Design the strut that joins a landing skid to the helicopter's belly. It leans 41° from the vertical, across the aircraft.

Measure along the strut, upward from the skid's axis. The lower socket has its floor at 16 mm and its mouth at 50 mm. The upper socket has its mouth at 244.1 mm and its floor at 271.1 mm. Both bores are 28.1 mm. An M4 screw crosses each socket, parallel to the skid, at 30 mm and at 257.1 mm.

In the worst landing the ground pushes straight up on the skid with 441 N at this strut. It works outdoors, on stony ground. There are four to an aircraft, 120 a year.

A vertical push on a leaning strut mostly bends it, and the worst place is the mouth of the upper socket. There the moment is 441 N × 244.1 mm × sin 41° = 71 N m.

A round tube fits both sockets without machining. I take 6061-T6, 28 mm across with a 1.5 mm wall. Its section modulus is 785 mm³, so the stress is 90 MPa against a yield of about 240 MPa. The rest is margin for dents from stones.

The tube is sawn to 255.1 mm, which reaches from floor to floor, so the socket floors take the end load instead of the screws. A 4.5 mm hole passes through both walls 14 mm from each end. These holes run parallel to the skid and so lie on the neutral axis of the bending, where they cost little strength. Both ends are alike, so the leg can't be fitted upside down.

The part in CadQuery (millimetres):

```python
"""Leg. It stands along z, with z = 0 at its lower end, 16 mm up the strut from the skid's axis; x runs parallel to the skid."""

import math
import cadquery as cq

CLEAR = {3: 3.4, 4: 4.5, 5: 5.5, 6: 6.6, 8: 8.4, 10: 11}  # clearance holes for metric screws, by thread size
TUBE_WALL = 1.5
SKID_D = 20
LEG_D, LEG_SPLAY = 28, 41
CROSS_Z = 238
LEG_SPAN = (CROSS_Z - SKID_D / 2) / math.cos(math.radians(LEG_SPLAY))  # along the leg, from the skid's axis to the axis of the belly's cross tube; KNEE_FLOOR is measured back from there
LEG_PIN = 14
FOOT_FLOOR = 16
KNEE_FLOOR = 31
LEG_L = LEG_SPAN - FOOT_FLOOR - KNEE_FLOOR

holes = (
    cq.Workplane("YZ")
    .pushPoints([(0, z) for z in (LEG_PIN, LEG_L - LEG_PIN)])
    .circle(CLEAR[4] / 2)
    .extrude(LEG_D, both=True)
)

tube = (
    cq.Workplane("XY")
    .circle(LEG_D / 2)
    .circle(LEG_D / 2 - TUBE_WALL)
    .extrude(LEG_L)
    .cut(holes)
)

result = tube
```
